- Clamps a pinion onto its shaft against a shoulder, under one M12 bolt.
- Datum: the floor of a recess in the pinion's end face. The recess is 44 mm across and 5 deep, with a 0.8 mm fillet at its outer corner.
- The pinion's bore is 32 mm. The shaft ends 1 mm behind the floor, so the clamp force goes into the pinion alone.
- A wedge-lock washer pair, 19.5 mm across, lies between this part and the bolt's head.
- The bolt pulls with about 40 kN; the helical teeth add up to 2 kN along the shaft.
- Below the pinion's end face are 15 mm to the beam. The locking washers and the head take 10.
- 150 a year.

The bolt presses near the middle while the pinion supports only the rim, so this washer wants to dish. I turn it from C45 bar, 42 mm across and 5 mm thick, with a 13.5 mm hole.

Its load at full yield is about 2π × σ × (5² / 4) × 14.25 / 9.9, or 57 N for each MPa of yield strength. Soft C45 would give way near 21 kN, half the bolt's pull. Hardened to 42 HRC, it holds just over 60 kN.

At 42 mm it leaves 1 mm all round in the recess. Its hole lets it slip 0.75 mm aside on the bolt; a sharp edge on its seat would then ride about 0.2 mm up the 0.8 mm fillet, and it would sit askew. So that edge has a 1 mm chamfer, which keeps the seat off the fillet wherever the washer lies. At 5 mm thick it ends flush with the pinion, and the bolt's head keeps 5 mm to the beam. The outer edge on the bolt's side is broken by 0.5 mm.

CAD program (CadQuery, mm):

```python
"""End washer. Lies upside down: its seat on the recess's floor is z = 0, and the bolt's head is above."""

import cadquery as cq

CLEAR = {3: 3.4, 5: 5.5, 6: 6.6, 8: 9, 10: 11, 12: 13.5}
BREAK = 0.5  # edge break and lead-in
WASHER_D, WASHER_T = 42, 5
CORNER_CLEAR = 1  # chamfer on the seat's edge, clear of the recess's fillet

washer = (
    cq.Workplane("XY")
    .circle(WASHER_D / 2)
    .extrude(WASHER_T)
    .faces(">Z")
    .edges()
    .chamfer(BREAK)
    .faces("<Z")
    .edges()
    .chamfer(CORNER_CLEAR)
    .faces(">Z")
    .workplane()
    .hole(CLEAR[12])
)

result = washer
```
